The grip of our cheese slicer is pressed down to cut and twisted to lock the wire's tension. It has to match a board that looks like polished white marble; our shops work plastics, wood and metal.

It is carried by an M5 x 25 threaded stud. Measured along the stud from the axis of the ring that it screws into, the stud runs from 2.6 to 27.6 mm. The ring's rim is at 8 mm, and a loop of 0.4 mm wire lies round the stud just outside it. The grip must never touch the ring, or the stud's tip won't seat.

With the arm down, the stud's line is about 34 mm above the table, and fingers need 22 mm underneath. Keep the outer end within 65 mm of the ring's axis, for the carton.

Loads are 50 N downward at mid-grip and a 1 N m twist. Hands are wet and greasy, and it is washed with the board. We need 20,000 a year.

Cast acrylic with a marble finish matches the board, and the grip can be turned from a round blank, fluted with a ball-nosed cutter and polished.

The grip starts 10 mm from the ring's axis, which leaves 2 mm to the rim for the wire's loop and lets the stud seat first. It is 40 mm long, so it ends at 50 mm. It widens from 16.5 mm at the ring to about 19.7 mm and closes in an R9.5 dome. Some 24 mm stays free for fingers even if the stud's line does not rise outward.

The socket is 5.2 mm across and 18 mm deep. That leaves 0.1 mm of epoxy round the stud and bonds 17.6 mm of it. A 1 N m twist loads the bond with 1000 / (2.5 x π x 5 x 17.6) = 1.4 MPa. The edge at the mouth is rounded R1.5, and just behind it the wall round the socket is 5.7 mm thick.

A plain round grip would be too slippery to lock the wire. Even at its widest, 9.8 mm from its axis, a 1 N m twist takes 1000 / 9.8 = 102 N of friction. Greasy fingers on polished acrylic, with a friction coefficient of about 0.15, would have to press with 102 / 0.15 = 680 N in all, and a hand manages perhaps half of that. So six lengthwise flutes, R3 and 1.5 mm deep, are milled along the taper and their edges rounded R0.5, and the fingers push on the flutes' flanks. The upper half of a flank stands at about 45°, where each newton of press turns the grip with (1 + 0.15) / (1 - 0.15) = 1.35 N. There, about 8.5 mm from the axis, the twist takes 1000 / 8.5 = 118 N, or 118 / 1.35 = 87 N of press. Even if only a third of the fingers' press falls on the flanks that drive, 3 x 87 = 261 N in all is enough. The flutes stop short of the mouth and the dome, and leave over 4 mm of wall round the socket.

CAD program (FreeCAD, mm):

```python
"""Handle. The origin is the centre of its end face at the ring, 10 mm from the ring's axis; Z runs outward along the stud."""

from math import cos, radians, sin, tan

import FreeCAD as App
import Part
from FreeCAD import Vector

DRILL_POINT = 118
HANDLE_L, HANDLE_BASE_D, HANDLE_TAPER = 40, 16.5, 3
DOME_R, BASE_R = 9.5, 1.5
SOCKET_D, SOCKET_DEPTH = 5.2, 18  # room for epoxy round the stud
FLUTES, FLUTE_R, FLUTE_DEPTH, FLUTE_EDGE_R = 6, 3, 1.5, 0.5  # greasy fingers push on their flanks
FLUTE_FROM, FLUTE_RUN = 6, 20  # the ball-nosed cutter's centre: where it plunges, and its way along the taper

ORIGIN, Y_AXIS, Z_AXIS = Vector(0, 0, 0), Vector(0, 1, 0), Vector(0, 0, 1)


def point_length(d):
    return d / 2 / tan(radians(DRILL_POINT / 2))


def drilled(d, depth):
    """A blind hole up from the origin, with the drill's point."""
    point = Part.makeCone(d / 2, 0, point_length(d), Vector(0, 0, depth))
    return Part.makeCylinder(d / 2, depth).fuse(point)


def corner_arc(r, z, start, end):
    """An arc tangent to the taper, with its centre at height z, from one angle to the other."""
    taper = radians(HANDLE_TAPER)
    x = HANDLE_BASE_D / 2 + z * tan(taper) - r / cos(taper)
    angles = [radians(a) for a in (start, (start + end) / 2, end)]
    return Part.Arc(*[Vector(x + r * cos(a), 0, z + r * sin(a)) for a in angles])


def handle_section():
    base = corner_arc(BASE_R, BASE_R, -90, -HANDLE_TAPER)
    dome = corner_arc(DOME_R, HANDLE_L - DOME_R, -HANDLE_TAPER, 90)
    top = Vector(0, 0, HANDLE_L)
    outline = [
        Part.LineSegment(ORIGIN, base.StartPoint),
        base,
        Part.LineSegment(base.EndPoint, dome.StartPoint),
        dome,
        Part.LineSegment(dome.EndPoint, top),
        Part.LineSegment(top, ORIGIN),
    ]
    return Part.Face(Part.Wire([g.toShape() for g in outline]))


def flute_cutter():
    """The room that the ball-nosed cutter sweeps along the taper, on the X side."""
    side = HANDLE_BASE_D / 2 + FLUTE_FROM * tan(radians(HANDLE_TAPER))
    bulge = FLUTE_R / 2**0.5
    top, bottom = Vector(0, 0, FLUTE_RUN + FLUTE_R), Vector(0, 0, -FLUTE_R)
    side_top, side_bottom = Vector(FLUTE_R, 0, FLUTE_RUN), Vector(FLUTE_R, 0, 0)
    outline = [
        Part.Arc(top, Vector(bulge, 0, FLUTE_RUN + bulge), side_top),
        Part.LineSegment(side_top, side_bottom),
        Part.Arc(side_bottom, Vector(bulge, 0, -bulge), bottom),
        Part.LineSegment(bottom, top),
    ]
    cutter = Part.Face(Part.Wire([g.toShape() for g in outline])).revolve(ORIGIN, Z_AXIS, 360)
    return cutter.rotated(ORIGIN, Y_AXIS, HANDLE_TAPER).translated(
        Vector(side + FLUTE_R - FLUTE_DEPTH, 0, FLUTE_FROM)
    )


section, socket, flute = handle_section(), drilled(SOCKET_D, SOCKET_DEPTH), flute_cutter()
handle = section.revolve(ORIGIN, Z_AXIS, 360).cut(socket)

for i in range(FLUTES):
    handle = handle.cut(flute.rotated(ORIGIN, Z_AXIS, (i + 0.5) * 360 / FLUTES))
rims = [e for e in handle.Edges if isinstance(e.Curve, Part.BSplineCurve)]  # only the flutes' rims are splines
handle = handle.makeFillet(FLUTE_EDGE_R, rims)

result = handle
Part.show(result)
```
